In a robot thumb, a link between two hardened 2.5 mm dowels, 21 mm apart, bends the last joint. It runs in a guide slot 1.8 mm wide. The second dowel also holds the hook of an extension spring, whose coil is 4.5 mm in diameter and ends 7.8 mm short of that dowel. The coil lies in the link's own plane, and its axis leaves the dowel at an angle to the line between the pins that closes to about 23°. The two must never touch. A strong pinch puts about 65 N through the link. Production is 1,000 a year, and the eyes run greased.

A straight bar fails here. At 23° the corner of the coil comes within about 1.0 mm of the line between the pins, and a bar 2.4 mm wide needs 1.2 mm. So I give the link a knee 7.3 mm from the spring's pin, with its middle 1.6 mm off the line, away from the coil. The knee is 3.2 mm wide, which puts its inner edge just on the line and leaves about 0.9 mm to the coil.

The extra width also pays for the offset: 65 N x 1.6 mm bends the knee, and with the direct load it sees about 55 MPa. Hardened spring steel bears far more, and I need its hardness for the eyes. The strip is 1.5 mm thick, so it has 0.15 mm a side in the guide. It is laser-cut, then the eyes are reamed to 2.53 mm.

The part in CadQuery (millimetres):

```python
"""Thumb tip link."""

import math
import cadquery as cq

PIN_D = 2.5
RUN = 0.03
EYE_LEAD_IN = 0.1
PIN_EYE = PIN_D + RUN
LINK_EYE = 2.2
TIP_LINK_T = 1.5
TIP_LINK_W = 2.4
TIP_LINK_KNEE = (7.3, 1.6, 3.2)  # from the spring's pin, off the line of the eyes, and width, where the link passes the spring
THUMB_TIP_LINK_L = 21


def belt(a, b):
    """The outline of a belt laid round two circles (u, v, r)."""
    way = math.atan2(b[1] - a[1], b[0] - a[0])
    lean = math.acos((a[2] - b[2]) / math.hypot(b[0] - a[0], b[1] - a[1]))

    def rim(circle, angle):
        u, v, r = circle
        return (u + r * math.cos(angle), v + r * math.sin(angle))

    return (
        cq.Workplane("XY")
        .moveTo(*rim(a, way - lean))
        .lineTo(*rim(b, way - lean))
        .threePointArc(rim(b, way), rim(b, way + lean))
        .lineTo(*rim(a, way + lean))
        .threePointArc(rim(a, way + math.pi), rim(a, way - lean))
        .close()
    )


length = THUMB_TIP_LINK_L
thickness = TIP_LINK_T
width = TIP_LINK_W
back, off, knee_width = TIP_LINK_KNEE
eyes = [(0, 0), (length, 0)]

link = cq.Workplane("XY").pushPoints(eyes).circle(LINK_EYE).extrude(thickness / 2, both=True)
for x, y in eyes:
    arm = belt((x, y, width / 2), (length - back, off, knee_width / 2))
    link = link.union(arm.extrude(thickness / 2, both=True))


def is_neck(edge):
    c = edge.Center()
    return abs(c.y) > 0.1 and min(abs(c.x), abs(c.x - length)) < LINK_EYE


link = link.edges("|Z").filter(is_neck).fillet(1.5)

# a through hole in each eye, with a lead-in at both mouths
link = link.faces(">Z").workplane(origin=(0, 0, 0)).pushPoints(eyes).hole(PIN_EYE)
link = link.edges("%CIRCLE").edges(cq.selectors.RadiusNthSelector(0)).chamfer(EYE_LEAD_IN)

result = link
```
